Each drive wheel of an indoor robot is pressed down by a coil spring on a swinging arm. A rod hangs from the deck through spring and arm, guides the spring's parts and limits how far the arm drops. We need 200 a year.

Heights are measured down from the deck's underside:

- The deck is 3 mm thick, with a 6.6 mm hole.
- A plastic spring seat (bore 10.2 mm, with a recess 18 mm wide and 3 mm deep in its top) and a rubber stop (bore 10 mm) sit on the rod.
- At full droop the arm, tilted by 7°, lands on the edge of a washer, 24 mm wide, bore 8.4 mm and 2 mm thick, whose top must be at 144.1 mm.
- A floor plate lies at 158 mm.
- Load: 40 N hanging; allow 400 N for jolts.
- Spring and seat must stay on the arm before the deck is fitted.
- The deck's nut is tightened from above, where only the rod's top end can be reached.

Two shoulders do the locating. The 10 mm body ends in an M6 stud that passes the deck, and 144.1 mm lower in an M8 thread that clamps the washer with a locknut. The lower thread is 13 mm long: enough for washer and nut, and it still ends 0.9 mm above the floor plate.

I turn it from ground stainless 303 bar, which needs no coating where seat and rubber slide. The arm lands on the washer's edge, 12 mm off the rod's axis, so a jolt of 400 N also bends the rod with 4.8 N m. The most stressed section is the 8 mm groove for the clip: 95 MPa from bending and 8 MPa from the pull make 103 MPa. At the 4.6 mm relief under the stud, the upper shoulder takes the bending as long as the deck's nut is tight: its edge bears on the deck 5 mm from the axis, so the stud is pulled with 400 × 17 / 5 = 1360 N, which over 16.6 mm² is 82 MPa. The 6.2 mm relief at the lower thread is spared in the same way as long as the washer's nut is tight: 1360 N over 30.2 mm² is 45 MPa. The arm's 7° slope would also push the washer sideways, without friction with 400 × tan 7° = 49 N. Between dry metals, with a friction of 0.12 or more, nothing of that is left; with grease, at 0.1, 9 N remain, which over 142 mm add 1.3 N m and bring the groove to 129 MPa and the stud's relief to 98 MPa. 303 yields at 190 MPa or more, so all three hold.

A groove for an 8 mm E-clip lies 1.7 to 2.8 mm below the upper shoulder, so the clip disappears in the seat's recess. Clip and lower nut hold the spring together before the deck goes on. The stud's last 5 mm has two flats, 4 mm apart, which stand above the nut and stop the rod from turning with it.

The model, in OpenSCAD:

```openscad
/*
Guide rod. Its E-clip and its droop nut keep seat and spring on the arm, before the deck goes over its stud.

The rod is built with z = 0 at the deck's underside and z upward. PIVOT_Z, DECK_Z and DROOP_Z are heights above the ground on which the robot stands.
*/

$fn = 96;
eps = 0.01;

PIVOT_Y = -74;
PIVOT_Z = 50;
DROOP = -7;
ROD_Y = 62;
ROD_D = 10;
ROD_RELIEF_D = 6.2;
ROD_RELIEF_W = 2;
// the rod's M6 end, with flats to hold it by
STUD_L = 16;
STUD_RELIEF_D = 4.6;
STUD_FLATS = 4;
STUD_FLATS_L = 5;
// groove for DIN 6799
E_CLIP_D = 8;
E_CLIP_GROOVE_W = 1.1;
E_CLIP_Z = -2.8;
TAIL_UNDER = 15;
DECK_Z = 191;
SIDES = [1, -1];  // the stud's two flats, toward +y and -y

ROD_LEVER = ROD_Y - PIVOT_Y;
WASHER_D = 24;
DROOP_Z = PIVOT_Z + TAIL_UNDER / cos(DROOP) + (ROD_LEVER + WASHER_D / 2) * tan(DROOP);  // top of the washer on which the tail lands
ROD_L = round((DECK_Z - DROOP_Z) * 10) / 10;
ROD_THREAD_L = 13;

radius = ROD_D / 2;
tip = -ROD_L - ROD_THREAD_L;

stud = [
    [0, STUD_L],
    [2.2, STUD_L],
    [3, STUD_L - 0.8],
    [3, ROD_RELIEF_W],
    [STUD_RELIEF_D / 2, ROD_RELIEF_W],
    [STUD_RELIEF_D / 2, 0]
];
relief = [
    [ROD_RELIEF_D / 2, -ROD_L],
    [ROD_RELIEF_D / 2, -ROD_L - ROD_RELIEF_W],
    [4, -ROD_L - ROD_RELIEF_W]
];

module profile() {
    difference() {
        polygon(concat(
            stud,
            [[radius, 0], [radius, -ROD_L]],
            relief,
            [[4, tip + 1], [3, tip], [0, tip]]
        ));
        translate([E_CLIP_D / 2, E_CLIP_Z])
            square([ROD_D - E_CLIP_D / 2, E_CLIP_GROOVE_W]);
    }
}

module rod() {
    difference() {
        rotate_extrude()
            profile();
        for (s = SIDES)
            rotate([0, 0, s * 90])
                translate([STUD_FLATS / 2, -radius, STUD_L - STUD_FLATS_L])
                    cube([radius, ROD_D, STUD_FLATS_L + eps]);
    }
}

rod();
```
